In a robot's elbow a spur pair drives the hollow shaft that rolls the wrist. This is the driven gear. Lengths in mm run forward from the rear face of its teeth.

- Pinion: module 2, 52 teeth, 20°, 14 wide, at 0 to 14; centres 132 apart.
- Shaft: 50 mm, and 50.016 under the gear, with a 6 x 6 x 20 key centred at 19. A hardened ring, 55 outside, is the stop at 33.
- A circlip on the shaft lies at 2 to 4 and holds the gear; it is 60 across.
- From behind, a neighbouring gear's collar, 70 across, reaches 1 mm past the datum and turns at another speed.
- Torque 40 N m at peak, 15 N m steady; about 2,000 rpm.
- Splashed with ISO VG 150 oil.
- The gear must not creep or rattle on the shaft.
- 150 a year.

Centres of 132 mm and a 52-tooth pinion of module 2 leave 80 teeth, so the gear is 164 mm over its tips.

At 2,000 rpm the 160 mm pitch circle runs at 17 m/s. The steel is therefore 16MnCr5, turned, hobbed and case-hardened to 60 HRC. The flanks are then superfinished and the bore is ground. Strength is no worry: 40 N m is 500 N at the teeth, some 40 MPa at the root of a 14 mm face.

The hub, 62 mm across, reaches forward from the teeth to the stop ring. With the toothed part it gives the bore 29 mm of length, which keeps a thin disc running true. The bore, ground to 50.00 mm, is pressed onto the shaft with 0.016 mm of interference, and the keyway takes the torque if the press fit slips. Above the keyway 3 mm of hub remain.

The rear face has a recess of 76 mm, 4 mm deep. The circlip sits in it, and the neighbour's 70 mm collar turns in its mouth with 3 mm to spare all round.

CAD program (CadQuery, mm):

```python
"""J4 wheel, the driven gear. z = 0 is the hub's front end and z runs rearward, so the brief's datum, the rear face of the teeth, is at z = 33."""

import math
import cadquery as cq

GEAR_CASE_REAR = 180
TUBE_ROOT = 268
ROOT_BEARING_X = TUBE_ROOT + 6
ELBOW_GEARS = (2, 52, 80)
BACKLASH = 0.08
KEYS = {50: (6, 6, 20)}  # the hollow 50 shaft takes a small key


def polar(r, angle):
    return r * math.cos(math.radians(angle)), r * math.sin(math.radians(angle))


def flank(module, teeth, backlash=BACKLASH):
    """Radius and half angle of an involute tooth, from where the involute starts to the tip."""
    pitch, pressure = module * teeth / 2, math.radians(20)
    base = pitch * math.cos(pressure)
    rolls = [math.sqrt((r / base) ** 2 - 1) for r in (max(base * 1.0005, pitch - 1.25 * module), pitch + module)]
    half = (math.pi * module / 2 - backlash) / (2 * pitch) + math.tan(pressure) - pressure
    steps = [rolls[0] + (rolls[1] - rolls[0]) * k / 4 for k in range(5)]
    return [(base * math.hypot(1, t), math.degrees(half - t + math.atan(t))) for t in steps]


def toothed(module, teeth, backlash=BACKLASH):
    """A spur gear's outline, with a tooth on +x."""
    curve, step = flank(module, teeth, backlash), 360 / teeth
    gear = cq.Workplane("XY")
    for k in range(teeth):
        rise, fall = ([polar(r, k * step + hand * a) for r, a in curve] for hand in (-1, 1))
        gear = gear.lineTo(*rise[0]) if k else gear.moveTo(*rise[0])
        gear = (
            gear.spline(rise[1:], includeCurrent=True)
            .lineTo(*fall[-1])
            .spline(fall[-2::-1], includeCurrent=True)
        )
    return gear.close()


def key_floor(d):
    return d / 2 - 3.5


def key_roof(d):
    return key_floor(d) + KEYS[d][1] + 0.3


J4_WHEEL_X = GEAR_CASE_REAR + 41
GEAR_FACE = 14


def tip(module, teeth):
    return module * (teeth / 2 + 1) - 0.05


SEAL_TRACK = (50, 55, 20)
SEAL_LEAD = 4
WHEEL_TIP = tip(*ELBOW_GEARS[::2])
J4_HUB = ROOT_BEARING_X - SEAL_TRACK[2] - J4_WHEEL_X
BORE = 50
CHAMFER = 0.5

# A turning profile of (radius, z)
J4_WHEEL = [
    (25, CHAMFER),
    (25 + CHAMFER, 0),
    (31 - CHAMFER, 0),
    (31, CHAMFER),
    (31, J4_HUB - GEAR_FACE),
    (WHEEL_TIP, J4_HUB - GEAR_FACE),
    (WHEEL_TIP, J4_HUB),
    (38 + CHAMFER, J4_HUB),
    (38, J4_HUB - CHAMFER),
    (38, J4_HUB - SEAL_LEAD),
    (25 + CHAMFER, J4_HUB - SEAL_LEAD),
    (25, J4_HUB - SEAL_LEAD - CHAMFER),
]

blank = cq.Workplane("XZ").polyline(J4_WHEEL).close().revolve(360, (0, 0), (0, 1))

# The way of a parallel key in the hub, on +x
keyway = cq.Workplane("XY").box(key_roof(BORE), KEYS[BORE][0], J4_HUB, centered=(False, True, False))

result = blank.cut(keyway).intersect(toothed(*ELBOW_GEARS[::2]).extrude(J4_HUB + 1))
```
